The two blades of a hand-held nail clipper turn on this screw. From under its head, it passes through:

1. the moving blade, 2.8 thick, with an 8.0 hole countersunk to 8.4 at the head side;
2. the fixed blade, 2.8 thick, tapped M5 x 0.8 and countersunk to 5.8 on the near face;
3. a bush with a 5.3 bore, 3.1 long over its flange;
4. an M5 lock nut, 6.2 high, with a nylon ring that the thread must pass.

The assembler sets the moving blade's end play to about 0.02 with a No. 2 cross screwdriver, then tightens the nut. The setting must not change in use, and owners must be able to repeat it. A hard cut puts 625 N sideways on the moving blade's bearing. The screw is seen, handled and rinsed. We need 200,000 a year.

The moving blade must not run on a thread, so a plain shoulder of 7.9 mm carries it. The shoulder is 2.5 mm long, 0.3 short of the fixed blade; if it touched, the end play could not be set.

The M5 thread starts one pitch below the shoulder, where the fixed blade's countersink clears its run-out. The screw is 16 mm long under the head, which brings it about 1 mm through the nut.

625 N acts about 2 mm from the first engaged thread. On a 4 mm root that is 1,250 / 6.4 = 200 MPa. The material is 23MnB4, cold headed, thread rolled and hardened to class 10.9, with a yield of 900, then nickel plated.

The 16.5 mm head supports the blade well out from the axis against tilting. Its dome is 3.5 mm high, enough for a recess 2.4 mm deep. There are 24 engraved notches round the rim.

The part in CadQuery (millimetres):

```python
"""Pivot screw."""

from math import radians, tan
import cadquery as cq

HEAD_D, HEAD_H, RIM_H = 16.5, 3.5, 1
NOTCHES, NOTCH_V, NOTCH_DEPTH = 24, 60, 1  # V grooves in the rim, as an engraving cutter leaves them
NOTCH_FROM, NOTCH_TO = (6.7, 1.4), (8.5, 0.3)  # radius and height of their root
CROSS = 5.6
CROSS_W = 1.2
CROSS_DEPTH = 2.4
SHOULDER_D, SHOULDER_L, THREAD_D, THREAD_PITCH, SCREW_L = 7.9, 2.5, 5, 0.8, 16  # M5
THREAD_END, LEAD_IN, NECK_R = -SHOULDER_L - THREAD_PITCH, 0.2, 0.2


def screw_section():
    """Half the screw as headed, before its thread is rolled."""
    shank, shoulder, floor = (THREAD_D - 0.65 * THREAD_PITCH) / 2, SHOULDER_D / 2, HEAD_H - CROSS_DEPTH
    outline = cq.Wire.makePolygon([
        cq.Vector(x, y) for x, y in (
            (CROSS_W, HEAD_H), (CROSS_W, floor), (0, floor - CROSS_W / 2), (0, -SCREW_L),
            (shank - LEAD_IN, -SCREW_L), (shank, LEAD_IN - SCREW_L), (shank, -SHOULDER_L),
            (shoulder - LEAD_IN, -SHOULDER_L), (shoulder, LEAD_IN - SHOULDER_L), (shoulder, 0),
            (HEAD_D / 2, 0), (HEAD_D / 2, RIM_H),
        )
    ])
    crown = cq.Edge.makeTangentArc(
        cq.Vector(CROSS_W, HEAD_H), cq.Vector(1, -0.1), cq.Vector(HEAD_D / 2, RIM_H)
    )
    section = cq.Sketch().face(cq.Wire.assembleEdges(outline.Edges() + [crown]))
    for corner, radius in (((shoulder, 0, 0), NECK_R), ((HEAD_D / 2, RIM_H, 0), RIM_H / 2)):
        section = section.reset().vertices(cq.selectors.NearestToPointSelector(corner)).fillet(radius)
    return section.reset()


def cross():
    return (
        cq.Sketch()
        .rect(CROSS, CROSS_W)
        .rect(CROSS_W, CROSS)
        .regularPolygon(CROSS / 3, 4)
        .clean()
    )


def notch():
    """A V groove that runs down the head's rim."""
    half = NOTCH_DEPTH * tan(radians(NOTCH_V / 2))
    root = cq.Vector(NOTCH_FROM[0], 0, NOTCH_FROM[1])
    run = cq.Vector(NOTCH_TO[0] - NOTCH_FROM[0], 0, NOTCH_TO[1] - NOTCH_FROM[1])
    profile = (
        cq.Workplane("YZ", origin=root.toTuple())
        .polyline([(0, 0), (half, NOTCH_DEPTH), (-half, NOTCH_DEPTH)])
        .close()
        .val()
    )
    groove = cq.Solid.extrudeLinear(cq.Face.makeFromWires(profile), run)
    end = cq.Solid.makeCone(0, half, NOTCH_DEPTH, root, cq.Vector(0, 0, 1))
    return cq.Workplane(obj=groove).union(cq.Workplane(obj=end))


screw = cq.Workplane("XZ").placeSketch(screw_section()).revolve(360, (0, 0, 0), (0, 1, 0))
thread = (
    cq.Workplane("XY", origin=(0, 0, THREAD_END))
    .circle(THREAD_D / 2)
    .extrude(-(SCREW_L + THREAD_END - LEAD_IN))
)
recess = cq.Workplane("XY", origin=(0, 0, HEAD_H)).placeSketch(cross()).extrude(-CROSS_DEPTH)
screw = screw.union(thread).cut(recess)

groove = notch()
for i in range(NOTCHES):
    screw = screw.cut(groove.rotate((0, 0, 0), (0, 0, 1), i * 360 / NOTCHES))

result = screw
```
